A drone's front motor hangs in a U-shaped cradle that a servo tilts. This part joins servo and cradle to the wing; 120 a year, two per aircraft.

Origin on the tilt axis, midway between the cradle's legs; x along the axis, y forward, mm.
- Carbon beam, 10 square with 1 wall, ends at y = −42; 3.2 holes run vertically through it at y = −56.5 and −47.5.
- Servo case: x −12.3 to 15, y −28 to 7.5, 15 high. Its lugs rest on faces at x = 6, with M3 screws at y = −33 and 12.5.
- Cradle legs: inner faces at x = ±20. The left one turns on a 4 mm shoulder screw, M3, seated at x = −18.5.
- A 3 mm steel stop pin at y = −8 reaches into the left leg.
- Ahead of the axis keep within 24 of it; behind y = −14 it must slide in through the window in the nacelle's front wall, 31.2 wide and 17.6 high, centred on x = 0 and on the axis's height.
- Thrust 19 N, up or forward; servo stall 1.3 N m.

Idler screw, stop pin and servo must keep their places to each other, so one piece of 6061-T6 carries all three. At 120 a year it is milled from the solid, and a 17 mm deep outline from above gives most of the shape.

The servo drops into an open-sided pocket, 37.5 mm long, between two posts that take its lugs. The wall behind it is 2.3 mm thick. Forward thrust acts 14 mm to its side: 19 × 14 = 270 N mm, about 18 MPa in that wall, far below yield.

From y = −11 forward the wall grows to 5.5 mm, for the idler screw's thread and the pin. At stall the stop takes 1.3 / 0.008 = 160 N, and the pin is pressed in over that whole thickness.

The tail is 12 mm wide with a 10.1 mm slot that grips the beam from above and below over 20 mm. The slot ends 3 mm beyond the beam, so its 3 mm corner radii stay clear. Screws enter from below and thread into the upper cheek. Anodising finishes it.

CAD program (FreeCAD, mm):

```python
"""Tilt fork."""

import FreeCAD as App
import Part
from FreeCAD import Vector

SLIP = 0.1
PRESS = 0.02
BEAM = 10
BEAM_BOLTS = (-56.5, -47.5)
FORK_HALF, FORK_TAIL, FORK_END, FORK_SLOT, FORK_CORNER = 8.5, 6, -62, -39, 3
FORK_BOSS, FORK_BACK, FORK_FLOOR, FORK_LUGS = -18.5, -15.3, -13, (-33, 12.5)
STOP_D = 3
STOP_R = 8
LUG_THREAD = 7


def post(d, z0, z1, y):
    return Part.makeCylinder(d / 2, z1 - z0, Vector(0, y, z0))


def barrel(d, x0, x1, y):
    return Part.makeCylinder(d / 2, x1 - x0, Vector(x0, y, 0), Vector(1, 0, 0))


def fork_body():
    """From above: a tail for the beam, a post under each servo lug, and a side that carries the idler screw and the stop pin."""
    rear, front = (y + side * 4 for y, side in zip(FORK_LUGS, (1, -1)))
    back, nose = FORK_SLOT + 1, FORK_LUGS[1] + 3.25
    hollows = [(FORK_FLOOR, rear), (FORK_FLOOR, front), (FORK_BACK, -11), (-FORK_TAIL, back)]
    points = [(FORK_TAIL, FORK_END), (FORK_TAIL, rear), *hollows[:2], (FORK_TAIL, front), (FORK_TAIL, nose), (FORK_BOSS, nose), (FORK_BOSS, -11),
              hollows[2], (FORK_BACK, back), hollows[3], (-FORK_TAIL, FORK_END)]
    outline = Part.makePolygon([Vector(x, y, -FORK_HALF) for x, y in points + points[:1]])
    body = Part.Face(outline).extrude(Vector(0, 0, 2 * FORK_HALF))
    corners = [e for e in body.Edges if any(e.CenterOfMass.distanceToPoint(Vector(x, y, 0)) < 0.01 for x, y in hollows)]
    return body.makeFillet(FORK_CORNER, corners)


def fork_slot():
    length, height = 2 * (FORK_SLOT - FORK_END), BEAM + SLIP
    slot = Part.makeBox(2 * BEAM, length, height, Vector(-BEAM, FORK_END - length / 2, -height / 2))
    # the four edges along x
    return slot.makeFillet(FORK_CORNER, [e for e in slot.Edges if abs(e.CenterOfMass.x) < 0.01])


fork = fork_body()
fork = fork.cut(fork_slot())
for y in BEAM_BOLTS:
    fork = fork.cut(post(3, 0, FORK_HALF, y))
    fork = fork.cut(post(3.2, -FORK_HALF, 0, y))
for y in FORK_LUGS:
    fork = fork.cut(barrel(3, FORK_TAIL - LUG_THREAD, FORK_TAIL, y))
    fork = fork.cut(barrel(2.5, FORK_TAIL - LUG_THREAD - 2, FORK_TAIL, y))
fork = fork.cut(barrel(3, FORK_BOSS, FORK_FLOOR, 0))
fork = fork.cut(barrel(STOP_D - PRESS, FORK_BOSS, FORK_FLOOR, -STOP_R))

result = fork
Part.show(result)
```
